At the rear, the top cover of a chiller cabinet has to be held to the back panel. Design the piece that does it; 300 a year. Datum: x from the cabinet's middle, y backward from the back panel's outer face, z from the floor (mm).

- Top cover: 1.2 mm low-carbon steel, underside at z = 722.8, coated after this piece is joined to it. Its rear flange bends down from y = 17.6. A ledge plate under the cover ends at y = -2.
- Back panel: top edge at z = 716, half width 253.4, with M4 threads at x = ±226, z = 694.
- The slot of 6.8 mm over the back panel should be covered as far as there is room.
- Side covers: their top flanges end at x = ±254. Angles of theirs lie on the back panel up to z = 676.
- Load: half of a 3 kg cover and, at worst, all of a 5 kg can put down at its rear edge, about 65 N.

An angle does this: one leg under the cover, the other hanging down over the back panel. It is 1.2 mm DC01, laser cut and folded, so it spot welds to the cover and takes the same powder coat.

The foot points backward, because the ledge plate is in the way at the front. It is 16 mm wide and ends 1.6 mm before the bend of the cover's rear flange.

The leg hangs 39.8 mm down, to z = 683. That leaves almost 9 mm of sheet under the screw holes and 7 mm to the side covers' angles. The holes are 4.5 mm for M4. Even if one screw takes all 65 N, that is little for M4.

Two short tabs would reach the screws as well, but they would leave the slot open. At 502 mm, a single piece covers it over almost the back panel's full width and still passes 3 mm inside the side covers' flanges.

The model, in OpenSCAD:

```openscad
// Top cleat. Here x points backward from the back panel's outer face, y up from the
// top cover's underside (722.8 over the floor), and z across from the cabinet's middle.

$fn = 96;
eps = 0.1;

SIDES = [-1, 1];
CLEAR = 4.5;  // M4
TOP = 724;
SHEET = 1.2;
CLEAT_FOOT = 18;
LID_CLEAT_HALF = 251;
LID_CLEAT_Z = 683;
LID_SCREW_X = 226;
LID_SCREW_Z = 694;

LID_CLEAT = TOP - SHEET;

function arc(centre, r, start, end, steps = $fn / 4) =
    [for (i = [0 : steps])
        let (a = start + (end - start) * i / steps)
        centre + r * [cos(a), sin(a)]];

// The section of a sheet folded once, with its outer corner at the origin.
module folded_section(foot, drop, t) {
    bend = [2 * t, -2 * t];
    polygon(concat(
        [[foot, 0]],
        arc(bend, 2 * t, 90, 180),
        [[0, -drop], [t, -drop]],
        arc(bend, t, 180, 90),
        [[foot, -t]]
    ));
}

// Clearance holes for the lid screws.
module screw_holes() {
    for (side = SIDES)
        translate([-eps, LID_SCREW_Z - LID_CLEAT, side * LID_SCREW_X])
            rotate([0, 90, 0])
                cylinder(d = CLEAR, h = SHEET + 2 * eps);
}

difference() {
    translate([0, 0, -LID_CLEAT_HALF])
        linear_extrude(height = 2 * LID_CLEAT_HALF)
            folded_section(CLEAT_FOOT - 2, LID_CLEAT - LID_CLEAT_Z, SHEET);
    screw_holes();
}
```
